- Spreads the grip of five thumb screws along a rubber squeegee blade, so that the blade lies tight against its wall between them.
- The blade is 3 mm thick and 48 mm high. It lies on the hollow side of an arc, and its inner face has a radius of 497 mm over 34° to each side.
- Screws: M5 × 10 with flat 20 mm heads, 24 mm above the blade's lower edge, at 0°, ±15.5° and ±31°. They must still reach at least 5 mm into the wall behind the blade.
- The lowest 15 mm of the blade must stay free to bend.
- Taken off by hand with wet gloves, and often dropped.
- Dirty water and detergent.
- 200 needed each year.

The screws are 135 mm apart, and rubber alone would gape between them. A metal strip bridges the gaps. The screws limit its thickness: 10 mm less 3 of rubber leaves 7, and 5 must go into the wall. At 1.5 mm the strip leaves a little over 5.

It is 14 mm high. That gives 4 mm of metal above and below each 5.5 mm hole, and leaves 17 mm of blade free below.

I cut it flat by laser from stainless steel 304 and roll it to the blade's radius. Rolled beforehand, it lies on the rubber along its whole length and doesn't have to be forced into the curve by hand. Stainless steel needs no coating that would chip when the strip is dropped. It is the same upside down, so it can't be fitted wrongly.

Square corners and raw laser-cut edges can cut through a wet glove. So the four corners are rounded to a radius of 3 mm, and all edges, those of the holes too, are deburred after cutting, while the strip is still flat.

CAD program (build123d, mm):

```python
"""Front band."""

from build123d import *

SHEET = 3
FRONT_ARC = (93, 500, 34)
CARRIER_Z = 49
BLADE_T, BAND_T, BAND_Z, BLADE_SCREWS = 3, 1.5, (CARRIER_Z - 1) / 2, 5
CUT = Mode.SUBTRACT
X, Y, Z = Vector(1, 0, 0), Vector(0, 1, 0), Vector(0, 0, 1)
CLEAR = {3: 3.4, 4: 4.5, 5: 5.5, 6: 6.6, 8: 9}


def spot(x, y, z, way=Z, x_dir=None):
    """A place whose z axis points the given way."""
    return Plane((x, y, z), x_dir=x_dir, z_dir=way).location


def rod(diameter, z0, z1, at=Location()):
    """A cylinder along the place's z axis."""
    return at * Solid.make_cylinder(diameter / 2, abs(z1 - z0), Plane.XY.offset(min(z0, z1)))


def drill(spots, diameter, depth=SHEET + 1, above=1):
    """Cuts holes into the part being built, down from each spot."""
    add([rod(diameter, above, -depth, at) for at in spots], mode=CUT)


def outline(*corners):
    """A flat shape from (x, y) or (x, y, radius) corners."""
    with BuildSketch() as sketch:
        area = sum(a[0] * b[1] - a[1] * b[0] for a, b in zip(corners, corners[1:] + corners[:1]))
        Polygon(*[c[:2] for c in (corners if area > 0 else corners[::-1])], align=None)
        for x, y, radius in (c for c in corners if len(c) == 3):
            fillet(sketch.vertices().sort_by_distance((x, y, 0))[0], radius)
    return sketch.sketch


def on_arc(arc, out, way):
    """The screws along a squeegee blade, out from its seat; way is 1 on the rear blade and -1 on the front one."""
    centre, radius, half = arc
    angles = [(half - 3) * (2 * k / (BLADE_SCREWS - 1) - 1) for k in range(BLADE_SCREWS)]
    return [Pos(0, centre) * Rot(0, 0, a) * spot(0, radius + way * out, BAND_Z, way * Y) for a in angles]


def curved_strip(centre_y, radius, t, half_angle, z):
    """A rolled strip from the radius outward, symmetric about +y."""
    with BuildPart() as part:
        start = Plane((0, centre_y, 0), x_dir=Y.rotate(Axis.Z, -half_angle), z_dir=X.rotate(Axis.Z, -half_angle))
        revolve(start * outline((radius, z[0]), (radius + t, z[0]), (radius + t, z[1]), (radius, z[1])), Axis((0, centre_y, 0), Z), 2 * half_angle)
    return part.part


BAND_SPAN = (BAND_Z - 7, BAND_Z + 7)
arc = FRONT_ARC
way = -1
out = BLADE_T
t = BAND_T
z = BAND_SPAN
hole = CLEAR[5]
CORNER_R = 3  # spares wet gloves; all edges are deburred before rolling

with BuildPart() as part:
    add(curved_strip(arc[0], arc[1] + min(way * out, way * (out + t)), t, arc[2], z))
    fillet(part.edges().sort_by(SortBy.LENGTH)[:4], CORNER_R)  # the shortest edges are the corners, until the holes are cut
    drill(on_arc(arc, out + t, way), hole, t + 1)

result = part.part
```
